A tilting pot hangs in two bearings, and each bearing needs a seat on its side frame. The datum is the seat's top face, in the frame's plane, 36 mm straight below the pivot.

- A cradle plate, 6 mm thick and 30 mm long fore and aft, is welded on top at the datum.
- The 8 mm legs of a U-clamp pass through 25 mm before and behind it, each pulling up with 570 N against the cradle.
- Two upright plates carry the seat from below, inner faces 64 mm before and behind, 6 mm thick.
- The pot adds 500 N.
- Upright, a stop lug lands 29 to 57 mm behind the datum and 9.5 to 15.5 mm to the pot's side, with up to 1 kN.
- Tipped forward, a 27 mm round lever, its axis through the pivot and 22 mm to the pot's side, must be stopped 15 to 20 degrees below level.
- Stay within 21 mm of the frame's plane on the pot's side; a hot pipe passes there.

400 a year.

One flat bar does all of this: 304 stainless plate, 140 × 25 × 8 mm, laser cut, with two drilled 9 mm holes 50 mm apart for the clamp's legs.

The bar sits 4 mm off the frame's plane, towards the pot. It reaches 16.5 mm that way, so the stop lug lands wholly on it and the lever can't miss its front end. It still keeps inside the 21 mm limit. On the other side 4 mm of metal is left beside each hole.

The length sets the forward stop. With the end 70 mm from the pivot and 36 mm below it, the lever's flank touches at 18 degrees below level. The end also lies right over its support, so that blow doesn't bend the bar.

The weakest section is at the rear hole, where 16 mm of width is left. Pot and stop together give 250 N × 39 mm + 164 N × 89 mm = 24 N m, over 171 mm³: 142 MPa, below the steel's yield of about 200. Both sides use the same piece, turned round.

CAD program (FreeCAD, mm):

```python
"""Bearing seat. The left one stops the pot: upright under the stop lug, and tipped right over under the lever.

The origin is on the underside, 8 mm straight below the datum; +X points to the pot.
"""

import FreeCAD as App
import Part
from FreeCAD import Vector

SEAT_L = 140
SEAT_W = 25
SEAT_T = 8
SEAT_INSET = 4
CLAMP_D = 8
CLAMP_HOLE = 9
LINER_D = 42
CLAMP_R = (LINER_D + CLAMP_D) / 2

seat = Part.makeBox(SEAT_W, SEAT_L, SEAT_T, Vector(SEAT_INSET - SEAT_W / 2, -SEAT_L / 2, 0))
for y in (-CLAMP_R, CLAMP_R):
    seat = seat.cut(Part.makeCylinder(CLAMP_HOLE / 2, SEAT_T + 2, Vector(0, y, -1)))

result = seat
Part.show(result)
```
